The skids of a hexacopter need soft feet, two on each skid.

- The skid is a plain tube, 16 mm in diameter. From the leg fitting at its middle, about 200 mm is free on each side.
- That fitting reaches 9.5 mm below the skid's axis and must not touch hard ground.
- A level landing puts up to 60 N on one foot for a moment.
- The foot must stay in place on the smooth tube, yet a user must be able to replace it by hand, with no adhesive.
- It meets grass, gravel and wet concrete.
- Yearly need: 1,200.

Extruded foam tube already has nearly the right shape, so the foot is a 108 mm length sawn from it. The bore is 15 mm on a 16 mm skid. The foam stretches by about 7 percent and grips without adhesive, and it can still be pushed off by hand.

At 26 mm outside diameter it lifts the skid's axis 13 mm from the ground, which leaves 3.5 mm under the leg fitting. About 5 mm of foam lies below the tube to take the landing.

Five grooves, 2.5 mm wide and 1.5 mm deep, are turned into the outside with the foam held on a plug. They give the surface edges on wet ground. Both ends have a 1.5 mm chamfer.

CAD program (build123d, mm):

```python
"""Skid foam. EVA foam, stretched over the skid."""

from build123d import *

FOAM_D, FOAM_L, FOAM_BORE, FOAM_EDGE = 26, 108, 15, 1.5
FOAM_RIBS, FOAM_GROOVE_W, FOAM_GROOVE_D = 6, 2.5, 23

with BuildPart() as foam:
    with BuildSketch(Plane.XZ) as half:
        with Locations((FOAM_BORE / 2, 0)):
            Rectangle((FOAM_D - FOAM_BORE) / 2, FOAM_L, align=(Align.MIN, Align.CENTER))
        chamfer(half.vertices().group_by(Axis.X)[-1], FOAM_EDGE)
        with Locations((FOAM_GROOVE_D / 2, 0)), GridLocations(0, FOAM_L / FOAM_RIBS, 1, FOAM_RIBS - 1):
            Rectangle(FOAM_D, FOAM_GROOVE_W, align=(Align.MIN, Align.CENTER), mode=Mode.SUBTRACT)
    revolve(axis=Axis.Z)

result = foam.part
```
